An encoder's circuit board has to stand at a fixed height behind a motor, over a glass disc that turns with the shaft. Design what carries it.

Zero is the motor's flat rear face. A pilot 30 mm across stands 1.5 mm out of it, with three M2.5 threads around it on a 37 mm circle. The board is 43 mm across with holes on the same circle, and its underside must lie at 10 mm. The disc is 28 mm across and its top lies at 8 mm, so the sensor's gap depends on this part. A gasket with a 44 mm bore surrounds it all.

The part bears only the board and the pull of a small plug, but it sits beside a winding and may reach about 100 °C. It must not shed dust on the disc. 2,000 a year.

Only 2 mm lie between disc and board, so height matters more than strength. PPS with 40 per cent glass stays stiff and keeps its size at 100 °C, and a moulding repeats the height without machining.

The shape is an open cup, 10 mm high and 43 mm across at the top. Its 1.6 mm floor has a 30.1 mm hole that centres on the pilot. The wall, also 1.6 mm, shields the disc from the side.

Three bosses rise from floor to rim. One screw through each clamps board, boss and motor together, so the plastic is only squeezed and needs no thread. The bosses come no nearer than 15.7 mm to the axis, which leaves 1.7 mm beside the disc.

Walls, bosses and screw holes have draft and open toward the board, so the mould needs no slides. The outer edge of the floor inside is rounded 0.8 mm.

The model, in build123d:

```python
"""Encoder support."""

import math
from build123d import *

CLEAR = {2.5: 2.9, 3: 3.4, 4: 4.5, 5: 5.5}  # clearance holes
DRAFT = 1  # on die castings and mouldings
ENCODER_PILOT = 30
SUPPORT_D, SUPPORT_H, SUPPORT_WALL, SUPPORT_BOSS, SUPPORT_PCD = 43, 10, 1.6, 6, 37
BOTTOM = (Align.CENTER, Align.CENTER, Align.MIN)


def polar(radius, degrees):
    return radius * math.cos(math.radians(degrees)), radius * math.sin(math.radians(degrees))


def circle_of(diameter, count, start=0):
    return [polar(diameter / 2, start + 360 * k / count) for k in range(count)]


def half_section(corners):
    """(radius, z) points of a closed list of corners, each (diameter, z) or (diameter, z, chamfer)."""
    plain = [Vector(c[0] / 2, c[1]) for c in corners]
    points = []
    for k, (corner, p) in enumerate(zip(corners, plain)):
        beside = (plain[k - 1], plain[(k + 1) % len(plain)])
        points += [p + (q - p).normalized() * corner[2] for q in beside] if len(corner) > 2 else [p]
    return [(p.X, p.Y) for p in points]


def turned(corners):
    """The sketch that is revolved about z for a round piece."""
    with BuildSketch(Plane.XZ) as sketch:
        with BuildLine():
            Polyline(*half_section(corners), close=True)
        make_face()
    return sketch.sketch


SUPPORT_SCREWS = circle_of(SUPPORT_PCD, 3, -90)

lean, bore = 2 * SUPPORT_H * math.tan(math.radians(DRAFT)), SUPPORT_D - 2 * SUPPORT_WALL
with BuildPart() as support:
    revolve(turned([(ENCODER_PILOT + 0.1, 0, 0.3), (SUPPORT_D - lean, 0), (SUPPORT_D, SUPPORT_H), (bore, SUPPORT_H),
                    (bore - lean, SUPPORT_WALL), (ENCODER_PILOT + 0.1, SUPPORT_WALL)]), Axis.Z)
    fillet(support.edges().filter_by(GeomType.CIRCLE).filter_by_position(Axis.Z, 1, 2).sort_by(SortBy.RADIUS)[-1], SUPPORT_WALL / 2)
    with Locations(*SUPPORT_SCREWS):
        Cone(SUPPORT_BOSS / 2 - 0.25, SUPPORT_BOSS / 2 - 0.25 - lean / 2, SUPPORT_H, align=BOTTOM)
        Cone(CLEAR[2.5] / 2 - 0.1, CLEAR[2.5] / 2, SUPPORT_H, align=BOTTOM, mode=Mode.SUBTRACT)

result = support.part
```
